An unmanned helicopter's frame is two flat side plates. This part ties them together where no bearing block does the job.

- The plates are 2.5 mm thick, and their inner faces stand 80 mm apart.
- Each plate has a 4.5 mm hole on the part's axis for an M4 screw from outside. The screws reach 7.5 to 8.5 mm past the plate's inner face.
- At one of the three places a boom strut is held by the same screw. It pulls or pushes with up to 100 N at each end, across the axis and 2.5 mm outside the plate.
- The plates must stand parallel, and the screws will be undone for service.
- Engine vibration, dry weather.
- 120 a year.

The part sets one distance and holds two screws, so plain round bar will do. It is bright 6061-T6 bar of 10 mm, sawn, then faced to 80 mm; the faced ends keep the plates parallel.

Each end has an M4 thread 10 mm deep, with the core drilled 2.1 mm deeper for the tap. The longest screw reaches 8.5 mm, so none bottoms before it clamps. The bar leaves 3 mm of wall round the thread, and its end face spreads the clamping force on the plate well beyond the 4.5 mm hole. The strut's 100 N is then carried by friction under the screw head.

A 0.5 mm chamfer at each end keeps burrs off the plates. The two ends are the same, so it can't go in the wrong way round. Its mass is about 16 g.

The part in FreeCAD (millimetres):

```python
"""Frame spacer."""

import FreeCAD as App
import Part
from FreeCAD import Vector

FRAME_Y = 40
PITCH = {3: 0.5, 4: 0.7, 5: 0.8, 6: 1.0, 8: 1.25}
Z = Vector(0, 0, 1)


def drill(part, point, way, d, depth):
    return part.cut(Part.makeCylinder(d / 2, depth, point, way))


def tap(part, point, way, d, depth):
    """Blind threads, drilled three pitches deeper."""
    part = drill(part, point, way, d, depth)
    return drill(part, point, way, d - PITCH[d], depth + 3 * PITCH[d])


spacer = Part.makeCylinder(5, 2 * FRAME_Y)
rims = [e for e in spacer.Edges if isinstance(e.Curve, Part.Circle)]
spacer = spacer.makeChamfer(0.5, rims)
spacer = tap(spacer, Vector(0, 0, 0), Z, 4, 10)
spacer = tap(spacer, Vector(0, 0, 2 * FRAME_Y), -Z, 4, 10)

result = spacer
Part.show(result)
```
